Job: push a hand dial away from a scissor blade, so that the pivot screw clamps both blades, and give the dial its clicks.

Datum: the blade's flat outer face is z = 0, with the screw's axis at x = y = 0. The face is 9.8 mm wide at the screw and free from x = −7 to 20; further forward a bevel takes its +y side.

- Screw: M3 thread through the middle.
- Blade: blind hole 3.5 mm across, 1.7 mm deep, at x = 14.5, to stop the spring turning.
- Dial: notched face at z = 1.1 with the blades unloaded, 7.6 mm across, with 20 radial V-notches, 120° wide and 0.26 mm deep. They meet in crests at a radius of about 2.7 mm. The blades are bowed, and the clamp flattens them: as set, with the shears shut, this moves the face 0.15 mm further from the blade.
- Force: about 26 N as set and 43 N at the tightest. Passing a crest there adds up to 21 N. It must not go solid.
- Rate: 160 N/mm or less.

Oil, water and disinfectant get in. Make 3,000 a year.

With 1.1 mm of height, a coil is out; an arched plate fits. Stainless 301 spring strip, 0.6 mm thick, resists the wet and can be pierced, embossed and bent in one small progressive die.

The plate stands on a nose at x = −7 and a tail at x = 13. Its middle is drawn 0.35 mm clear of the blade, and is formed about 0.33 mm higher than that. The blades' bow gives 0.15 mm of that back, so as set the plate is pressed 0.33 − 0.15 = 0.18 mm. At an estimated 143 N/mm that is 26 N, and it goes solid only near 90 N. Round the 3.1 mm screw hole it widens to an 8.4 mm eye, then narrows to 5 mm arms and 3.5 mm ends. At 26 N the moment is 26 × 7 × 13 / 20 = 118 Nmm on 0.318 mm³, about 370 MPa. At 64 N, on a crest at the tightest setting, it is about 920 MPa, so hard strip is needed.

Two pips at y = ±2.7 load the dial evenly about its axis. They are 0.3 mm high, with flanks to match the notches and an R0.7 ridge that climbs the crests. Beyond the tail a 2.2 mm wide peg bends down 45° into the blind hole.

CAD program (FreeCAD, mm):

```python
"""Leaf spring."""

import FreeCAD as App
import Part
from FreeCAD import Vector
from math import cos, radians, sin, tan

THICK = 3
NOTCH_ANGLE = 120
LEAF_T, LEAF_R, LEAF_HOLE, ARCH = 0.6, 2.4, 3.1, 0.35
LEAF_NOSE, LEAF_FLAT, LEAF_TAIL = -7, (-3.3, 7.5), 13
LEAF_WIDTH, LEAF_ARM_WIDTH, LEAF_END_WIDTH, LEAF_CORNER = 8.4, 5, 3.5, 0.3
LEAF_EYE = (1.5, 4)  # from here to there the eye round the screw narrows to the arms
PEG_WIDTH, PEG_KNEE, PEG_LENGTH, PEG_ANGLE = 2.2, 1.1, 1.7, 45
PEG_HOLE_X = 14.5
PEG_HOLE_D = 3.5
PIP_Y, PIP_D, PIP_H, PIP_R = 2.7, 0.85, 0.3, 0.7
LEAF_SIDE = [(LEAF_NOSE, LEAF_END_WIDTH / 2), (-LEAF_EYE[1], LEAF_ARM_WIDTH / 2), (-LEAF_EYE[0], LEAF_WIDTH / 2),
             (LEAF_EYE[0], LEAF_WIDTH / 2), (LEAF_EYE[1], LEAF_ARM_WIDTH / 2), (LEAF_TAIL, LEAF_END_WIDTH / 2),
             (LEAF_TAIL, PEG_WIDTH / 2), (PEG_HOLE_X + PEG_HOLE_D, PEG_WIDTH / 2)]
RIDGE_H = PIP_H - PIP_R + PIP_R / sin(radians(NOTCH_ANGLE / 2))  # where the flanks of a pip would meet


def leaf_line():
    """The straights of the leaf's underside from the side, in the XZ plane: nose, arch, tail and peg."""
    tail = Vector(LEAF_TAIL, 0, 0)
    way = (tail - Vector(LEAF_FLAT[1], 0, ARCH)).normalize()
    knee = tail + way * PEG_KNEE
    c, s = cos(radians(PEG_ANGLE)), sin(radians(PEG_ANGLE))
    peg = Vector(way.x * c + way.z * s, 0, way.z * c - way.x * s)
    corners = [Vector(LEAF_NOSE, 0, 0), Vector(LEAF_FLAT[0], 0, ARCH), Vector(LEAF_FLAT[1], 0, ARCH), knee,
               knee + peg * PEG_LENGTH]
    ways = [(b - a).normalize() for a, b in zip(corners, corners[1:])]
    # each bend of radius LEAF_R takes this much off the straights beside it
    bends = [0, *[LEAF_R * tan(a.getAngle(b) / 2) for a, b in zip(ways, ways[1:])], 0]
    return [(corners[i] + w * bends[i], corners[i + 1] - w * bends[i + 1]) for i, w in enumerate(ways)]


def tangent_arc(start, way, end):
    """An arc from start to end that sets off along the unit vector way."""
    chord = end - start
    along = chord * (1 / chord.Length)
    half = way + along  # points from start to the middle of the arc
    middle = start + half * (chord.Length / 2 / half.dot(along))
    return Part.Arc(start, middle, end).toShape()


def leaf_profile():
    """The leaf from the side, LEAF_T thick, as a closed wire."""
    lower = leaf_line()
    upper = []
    for start, end in reversed(lower):
        way = (end - start).normalize()
        up = Vector(-way.z, 0, way.x) * LEAF_T
        upper.append((end + up, start + up))
    last = upper[-1][1]
    edges = []
    for side in (lower, upper):
        for i, (start, end) in enumerate(side):
            if i == 0:
                edges.append(Part.LineSegment(last, start).toShape())
            else:
                edges.append(tangent_arc(last, way, start))
            edges.append(Part.LineSegment(start, end).toShape())
            way = (end - start).normalize()
            last = end
    return Part.Wire(edges)


def pip():
    """An emboss whose top is a rounded ridge, with flanks like those of a notch."""
    flank = RIDGE_H * tan(radians(NOTCH_ANGLE / 2))
    base = PIP_D / 2 + PIP_H
    triangle = Part.makePolygon([Vector(-flank, -PIP_D, 0), Vector(flank, -PIP_D, 0), Vector(0, -PIP_D, RIDGE_H),
                                 Vector(-flank, -PIP_D, 0)])
    ridge = Part.Face(triangle).extrude(Vector(0, 2 * PIP_D, 0))
    top = [e for e in ridge.Edges if e.BoundBox.ZMin > RIDGE_H / 2]
    return ridge.makeFillet(PIP_R, top).common(Part.makeCone(base, 0, base))


points = [Vector(x, -y, -THICK) for x, y in LEAF_SIDE] + [Vector(x, y, -THICK) for x, y in LEAF_SIDE[::-1]]
outline = Part.Face(Part.makePolygon(points + points[:1])).extrude(Vector(0, 0, 2 * THICK))
upright = [e for e in outline.Edges if abs(e.Vertexes[0].Z - e.Vertexes[1].Z) > THICK]
outline = outline.makeFillet(LEAF_CORNER, upright)
outline = outline.cut(Part.makeCylinder(LEAF_HOLE / 2, 4 * THICK, Vector(0, 0, -2 * THICK)))

side_face = Part.Face(leaf_profile().translated(Vector(0, -LEAF_WIDTH, 0)))
leaf = side_face.extrude(Vector(0, 2 * LEAF_WIDTH, 0)).common(outline)

dent = Part.makeCone(PIP_D / 2 + PIP_H, PIP_D / 2, PIP_H)
for y in (PIP_Y, -PIP_Y):  # the pips, embossed
    leaf = leaf.cut(dent.translated(Vector(0, y, ARCH)))
    leaf = leaf.fuse(pip().translated(Vector(0, y, ARCH + LEAF_T)))

result = leaf.removeSplitter()
Part.show(result)
```
